Upright posts join the floor, walls and lid of a rover's box-shaped body, four in the one body built a year. Heights count from the floor's top: the lid's underside is at 150 mm, the side wall's screws are at 22 and 120 mm, and the rear wall's at 30 and 128 mm, all M4, on lines 6 mm from the inner faces of the corner. Only two posts stand in such a corner; the front two stand against the side walls, 27 mm short of the front wall, and take only the side wall's screws, on their middle line. Floor and lid are each held by one M4 screw on the post's axis. The lid carries 3 kg of equipment, and the walls come off for service.

The load is small: 30 N over four posts. What matters is square faces for the walls to lie on and metal for the threads. Square 6061-T6 bar of 12 mm has both as bought, and puts its axis on the 6 mm screw lines. It is sawn to 150 mm, then drilled and tapped in a jig.

The side wall's holes and the rear wall's cross at right angles, but they are 8 mm apart in height, so 4 mm of metal stays between the threads. The end threads are 10 mm deep. Their drill points stop about 7 mm short of the nearest cross hole.

The wall threads go right through the bar, so chips fall out and a screw can't bottom. Posts that stand away from the rear wall have its two holes as well. They stay empty, and all four posts are the same piece.

The model, in OpenSCAD:

```openscad
// Frame post.

$fn = 96;

eps = 0.01;
PITCH = 0.7;  // M4 metric coarse thread
DRILL_POINT = 0.3;  // height of a 118 degree point, in diameters
BODY_Z1 = 276;
PANEL = 2;
FLOOR_Z = 124;
LID_Z = BODY_Z1 - PANEL;
BAR = 12;  // frame posts
SIDE_SCREW_Z = [146, 244];
END_SCREW_Z = [154, 252];

length = LID_Z - FLOOR_Z;

// A blind hole that ends in the drill's point, down from z = 0.
module drilled(d, depth) {
    rotate_extrude()
        polygon([
            [0, -depth - DRILL_POINT * d],
            [d / 2, -depth],
            [d / 2, eps],
            [0, eps]
        ]);
}

// A blind thread, drilled three pitches deeper.
module tapped(m, depth) {
    translate([0, 0, -depth])
        cylinder(d = m, h = depth + eps);
    drilled(m - PITCH, depth + 3 * PITCH);
}

// A through hole, down from z = 0.
module bored(d, depth) {
    translate([0, 0, -depth - eps])
        cylinder(d = d, h = depth + 2 * eps);
}

difference() {
    translate([-BAR / 2, -BAR / 2, 0])
        cube([BAR, BAR, length]);

    rotate([180, 0, 0])
        tapped(4, 10);
    translate([0, 0, length])
        tapped(4, 10);

    for (z = SIDE_SCREW_Z)
        translate([BAR / 2, 0, z - FLOOR_Z])
            rotate([0, 90, 0])
                bored(4, BAR);
    for (z = END_SCREW_Z)
        translate([0, BAR / 2, z - FLOOR_Z])
            rotate([-90, 0, 0])
                bored(4, BAR);
}
```
